Wanted: a cap over the motor and wires on top of a robot's tilting wrist housing. The tilt axis is the datum, and heights are along the motor's axis, which crosses it.

The housing ends in a flat ring at 66 mm, from 60 to 74 mm radius, which can be tapped. A gasket on it takes up 0.8 mm. Wires rise beside the motor, up to 57 mm from its axis near the ring, and bend over it at up to 108 mm high. The housing tilts inside a fork whose rear wall is 128 mm from the tilt axis, and the cap passes this wall in every cycle without touching.

It keeps out welding dust and oil mist and carries no load. Fitters take it off to reach the plugs. We need 400 a year, and light parts are welcome here.

The cap is squeezed between wires that rise to 108 mm and a wall 128 mm from the tilt axis. A plain cylinder of 61 mm radius and 118 mm height would sweep sqrt(61² + 118²) = 133 mm and strike. With its top edge rounded to 26 mm it sweeps 124 mm and clears by 3.6 mm.

Inside, the dome is 58 mm in radius and reaches 115 mm, so the wires have 7 mm above them. The wall is 3 mm throughout, which is plenty without load.

A flange of 74 mm radius and 6 mm thickness matches the housing's ring. Eight M5 screws sit on a 134 mm circle, the middle of that ring, close enough together to press the gasket evenly through a plastic flange.

I print it in PA12 powder and paint it. At 400 a year that needs no mould, and the dome needs no draft, which would eat into the little room there is.

The model, in FreeCAD:

```python
"""Motor cap."""

import math
import FreeCAD as App
import Part
from FreeCAD import Vector

CLEARANCE = 5.5  # ISO 273


def polar(radius, angle, at=(0, 0)):
    return at[0] + radius * math.cos(math.radians(angle)), at[1] + radius * math.sin(math.radians(angle))


def bolt_circle(d, count, start=0.0, at=(0, 0)):
    return [polar(d / 2, start + 360 * k / count, at) for k in range(count)]


GASKET = 0.8  # a 1 mm sheet, squeezed
TILT_R = 80
TILT_TOP = 66
CAP_HEIGHT = 52
CAP_SCREWS = bolt_circle(134, 8, 22.5)


def rounded(radius, lo, hi, corner):
    """A cylinder about z from lo to hi, with its top edge rounded."""
    body = Part.makeCylinder(radius, hi - lo, Vector(0, 0, lo))
    return body.makeFillet(corner, [e for e in body.Edges if e.CenterOfMass.z > hi - 0.01])


foot = TILT_TOP + GASKET
head = foot + 6
flange = rounded(TILT_R - 6, foot, head, 1)
dome = rounded(61, head, TILT_TOP + CAP_HEIGHT, 26)
room = rounded(58, TILT_TOP - 1, TILT_TOP + CAP_HEIGHT - 3, 23)
holes = [Part.makeCylinder(CLEARANCE / 2, head - foot + 2, Vector(x, y, foot - 1)) for x, y in CAP_SCREWS]

cap = flange.fuse(dome).cut(room)
for hole in holes:
    cap = cap.cut(hole)

result = cap.removeSplitter()
Part.show(result)
```
